A refrigerator's displacer is pushed and pulled by a crank-driven yoke, 72 times a minute for at least 10,000 hours, in dry helium without oil. The part between them is wanted, 400 a year. Distances run down from the yoke's lower face. The yoke has an M5 hole, 11.3 mm deep, with a 7 mm pilot bore for the first 4.5 mm. The displacer's cap has a 10.2 mm socket that starts at 75 mm and ends at 92 mm, crossed by a 5 mm pin at 81 mm. In between, a plastic bushing with a 10.05 mm bore and a PTFE seal rub on the stretch from 5 to 53 mm. The load is 250 N both ways, with 29 N sideways at the bushing.

Forty-three million strokes without oil make the surface the main concern. The rod is 42CrMo4, turned, nitrided hard and then ground to 9.95 mm, which leaves 0.1 mm of play in the bushing.

Rod and pilot are ground in one holding, so they share an axis. The 6.98 mm pilot centres the rod in the yoke and takes the side force, while the M5 stud behind it pulls the shoulder tight and carries the pull. The 3.9 mm neck beside the thread is the weakest section: 250 / 11.9 = 21 N/mm² from the pull, on top of the tightening load. That load must also keep the shoulder shut against just under 1 N m of bending from the side force.

The rod is 91 mm long from its shoulder and ends 1 mm short of the socket's floor, so the pin alone carries the load. The eye is 5.1 mm for the 5 mm pin. This play and the loose socket let the displacer find its own centre in the cylinder. A chamfer at the yoke end protects the seal when the rod goes in.

The model, in FreeCAD:

```python
"""Drive rod, modelled upside down: z = 0 is the shoulder on the yoke's lower face, and z runs up towards the displacer's end."""

import FreeCAD as App
import Part
from FreeCAD import Vector
from math import cos, radians, sin

M5 = (5, 0.8)
SLIP = 0.1  # play of the eye on its pin
BORE_1 = 76
STATION_1_Z = 217
STATION_FLOOR = 12
FLOOR_1 = STATION_1_Z + STATION_FLOOR
THROW, LEAD, END_GAP = 12.5, 45, 1.5  # the lengths are worked out with the crank LEAD degrees before the bottom of the stroke
BODY_1_L = 158
CAP_T = 12
RING_W = 5
PIN_D = 5
ROD_SOCKET = 16
AXIS_Z = 520
ROD_D = 10
ROD_PLAY = 0.05
ROD_STUD = 10
PILOT_FIT = 6.98
PILOT_L = 3.5
ROD_NECK = 5
YOKE_H = 54
PIN_AT = (-THROW * sin(radians(LEAD)), -THROW * cos(radians(LEAD)))
LIFT = END_GAP + THROW + PIN_AT[1]
CAP_Z = FLOOR_1 + LIFT + BODY_1_L
YOKE_Z = AXIS_Z + PIN_AT[1]
ROD_L = YOKE_Z - YOKE_H / 2 - (CAP_Z + RING_W + CAP_T - ROD_SOCKET)
ROD_EYE = ROD_L - ROD_SOCKET + CAP_T / 2


def barrel(z, *steps):
    """Round steps upward from z, each given as (diameter, height where it ends)."""
    parts = []
    for d, end in steps:
        parts.append(Part.makeCylinder(d / 2, end - z, Vector(0, 0, z)))
        z = end
    return parts[0].multiFuse(parts[1:]).removeSplitter()


def bevel(shape, size, *rims):
    """Chamfers the round edges given as (diameter, z)."""
    rounds = [e for e in shape.Edges if isinstance(e.Curve, Part.Circle)]
    return shape.makeChamfer(size, [e for e in rounds for d, z in rims
                                    if abs(2 * e.Curve.Radius - d) + abs(e.Curve.Center.z - z) < 0.001])


def pin_hole(z, d=PIN_D):
    return Part.makeCylinder(d / 2, BORE_1, Vector(-BORE_1 / 2, 0, z), Vector(1, 0, 0))


def rod(length):
    body = barrel(-ROD_STUD, (M5[0], -ROD_NECK), (3.9, -PILOT_L), (PILOT_FIT, 0), (ROD_D - ROD_PLAY, length))
    return bevel(body, 0.6, (M5[0], -ROD_STUD), (ROD_D - ROD_PLAY, 0), (ROD_D - ROD_PLAY, length))


result = rod(ROD_L).cut(pin_hole(ROD_EYE, PIN_D + SLIP))
Part.show(result)
```
